- Closes the open top or bottom of a magnetised steel ring, so that stray field doesn't disturb instruments nearby. It also helps to carry flux from one side of the ring to the other.
- The ring is 128 x 138 mm outside, 8 mm thick, with 28 mm outside corner radii. Datum: its centre.
- Two tie screws, 4.83 mm in diameter, pass outside the ring, 74 mm from the datum on the line along the 138 mm direction. They clamp one plate on each side.
- Up to 0.19 mWb may cross each plate along that same direction.
- Width over everything is limited to 200 mm.
- Users lift it off by hand before a hot bake and put it back; its edges must not cut.
- Two per product, 2,000 a year.

A plate that only matched the ring would have nowhere for the tie screws, which stand outside it. So the outline follows the ring's ends and its 28 mm corners, then rises at 18° to a rounded tip on each side. Over the tips it measures 162 mm, inside the 200 mm limit. The tips reach about 12 mm past the ring and serve as finger grips for lifting.

The plate is laser cut from 5 mm mild steel, a cheap metal that carries flux well, and nickel plated. Its section across the flux is 5 x 128 = 640 mm², so 0.19 mWb makes only 0.3 T. That is far from saturation and leaves room to catch stray field.

The 5.5 mm screw holes leave over 4 mm of metal to the tip. Corners and tips are rounded and the edges tumbled, so they are safe to handle. The plate also has eight small holes, of 2 and 3 mm. The five 2 mm ones are less than half as wide as the plate is thick, too small to laser cut cleanly, so they are drilled before plating.

CAD program (build123d, mm):

```python
"""Shield plate. The origin is on the ring's centre line, with the face that lies on the ring at z = 0."""

from math import radians, tan
from build123d import *

YOKE_L = 128
YOKE_W = 138
YOKE_R = 28
PLATE_T, PLATE_SLOPE, PLATE_TIP_R = 5, 18, 20
PLATE_HOLES = {2: [(0, -22), (0, 22), (0, -57), (0, 57), (-53, 0)], 3: [(0, -34), (0, 34), (-25, -57)]}
TIE_Y = 74
CLEAR = {2.5: 3.1, 5: 5.5, 6: 7}

corner = YOKE_W / 2 - YOKE_R + YOKE_R * tan(radians(90 - PLATE_SLOPE) / 2)
tip = corner + YOKE_L / 2 * tan(radians(PLATE_SLOPE))
with BuildPart() as p:
    with BuildSketch() as s:
        Polygon((YOKE_L / 2, -corner), (YOKE_L / 2, corner), (0, tip),
                (-YOKE_L / 2, corner), (-YOKE_L / 2, -corner), (0, -tip), align=None)
        left, _, right = s.vertices().group_by(Axis.X)
        fillet(left + right, YOKE_R)
        fillet(s.vertices().filter_by_position(Axis.X, -1, 1), PLATE_TIP_R)
        with GridLocations(0, 2 * TIE_Y, 1, 2):
            Circle(CLEAR[5] / 2, mode=Mode.SUBTRACT)
    extrude(amount=PLATE_T)
    for d, places in PLATE_HOLES.items():
        with Locations(*places):
            Hole(d / 2)

result = p.part
```
